At the right-hand end of a 12 kV lineup, the last panel has one undivided compartment behind its contact wall. Design its roof. It must vent warm air, refuse a 1 mm wire, and open under an internal arc so that the gas goes rearward, away from the operator.

From panel centre (x), front (y) and roof level (z), in mm: the space is 720 wide between side flanges and runs from y 702.5 to the back cover at y 1,415. The flanges have M6 threads at x ±376, y 722.5. They end at y 1,409, and no flange crosses the rear. The back cover's upright edge rises 28 above the roof there, with a 4.5 hole at x 0, z 15. An M12 lifting eye stays in place at x 376, y 1,170; its collar is 30 across and its ring 54 long in y. Side limits are x ±400. Dry room; 200 a year.

With no flange under the rear edge, the only thing to fasten to is the back cover. The flap's rear edge therefore turns up as a lip 26 mm high and 730 mm long, which lies against the cover. One nylon M4 screw goes through the cover into a thread in the lip. The thread is drawn into a collar: 3.5 mm long, five turns.

Steel screws hold the front edge. When pressure lifts the flap, it shears the nylon and folds up from the rear. Even at the screw's full tensile strength, 8.8 mm² × 70 MPa = 615 N, it opens at 2 × 615 / (0.72 × 0.69) = 2.5 kPa. An arc test must confirm this.

The flap is punched from 2 mm galvanised steel. A notch 58 mm long, open to the right edge, passes the lifting eye, so the flap can be fitted and can rise with the eye in place. Twenty louvres with 0.9 mm mouths vent the compartment and stop a 1 mm wire.

At each end of the lip, a slit 0.8 mm wide parts the bend from the flat sheet beside it. The slits lie behind the ends of the side flanges, which don't cover them, so reliefs 3 mm wide would let that wire into the compartment. A punch only 0.8 mm thick would soon break in 2 mm steel, so the slits are cut by laser, before the lip is folded.

The part in CadQuery (millimetres):

```python
"""Metering flap."""

import cadquery as cq

FRAME_T = 2.5
COVER_T = 2
COLLAR = 1.5
LOUVRE = (100, 14, 2.9)  # its mouth is 0.9 high, so that no 1 mm wire enters
WIDTH = 800
DEPTH = 1415
HALF = WIDTH / 2
WALL_Y = 700  # contact wall
WALL_BACK = WALL_Y + FRAME_T
FLAP_LIP, SHEAR_D, SHEAR_Z = (365, 26), 4, 15  # the lip of the rearmost flap: half its length, its height; the nylon screw in it
EYE_X, EYE_Y = 376, 1170
FLAP_HINGE, FLAP_GAP = 20, 0.5
SLIT = 0.8  # laser-cut at each end of the lip, so that no 1 mm wire enters

rows = 5
front, rear = WALL_BACK, DEPTH


def block(xs, ys, zs):
    size = (xs[1] - xs[0], ys[1] - ys[0], zs[1] - zs[0])
    return cq.Workplane("XY", origin=(xs[0], ys[0], zs[0])).box(*size, centered=False)


def louvre():
    length, width, height = LOUVRE
    hood = (
        cq.Workplane("YZ")
        .polyline([(-width / 2, 0), (width / 2, 0), (width / 2, height)])
        .close()
        .extrude(length / 2, both=True)
    )
    ends = (
        cq.Workplane("XZ")
        .polyline([(-length / 2, 0), (length / 2, 0), (0, length / 2)])
        .close()
        .extrude(width / 2, both=True)
    )
    return hood.intersect(ends)


# sheet, slit beside the bend of the lip
half, lip = FLAP_LIP
part = block((FLAP_GAP - HALF, HALF - FLAP_GAP), (front + FLAP_GAP, rear), (0, COVER_T)).cut(
    block((-half - SLIT, half + SLIT), (rear - 2 * COVER_T - 0.5, rear), (0, COVER_T))
)

# folded lip, the inside radius is one thickness
part = part.union(
    cq.Workplane("YZ")
    .moveTo(rear - 20, 0)
    .lineTo(rear - 2 * COVER_T, 0)
    .tangentArcPoint((rear, 2 * COVER_T), relative=False)
    .lineTo(rear, lip)
    .lineTo(rear - COVER_T, lip)
    .lineTo(rear - COVER_T, 2 * COVER_T)
    .tangentArcPoint((rear - 2 * COVER_T, COVER_T), relative=False)
    .lineTo(rear - 20, COVER_T)
    .close()
    .extrude(half, both=True)
)

# collar for the nylon screw
part = part.union(
    cq.Workplane("XZ", origin=(0, rear - COVER_T, SHEAR_Z))
    .circle((SHEAR_D + COVER_T) / 2)
    .extrude(COLLAR)
).cut(
    cq.Workplane("XZ", origin=(0, rear, SHEAR_Z))
    .circle(SHEAR_D / 2)
    .extrude(COVER_T + COLLAR)
)

# window for the eye, open to the side
part = part.cut(
    cq.Workplane("XY", origin=(EYE_X + 14.5, EYE_Y, 0))
    .rect(60, 58)
    .extrude(COVER_T)
    .edges("|Z")
    .fillet(6)
)

# hinge holes
part = part.cut(
    cq.Workplane("XY")
    .pushPoints([(side * EYE_X, front + FLAP_HINGE) for side in (-1, 1)])
    .circle(7 / 2)
    .extrude(COVER_T)
)

# louvres; the hollow behind each is the same shape, one thickness lower
hood = louvre().val()
hollows = (
    cq.Workplane("XY", origin=(0, (front + rear) // 2, 0))
    .rarray(150, 45, 4, rows)
    .eachpoint(lambda loc: hood.moved(loc), useLocalCoordinates=True)
)
part = part.union(hollows.translate((0, 0, COVER_T))).cut(hollows)

result = part
```
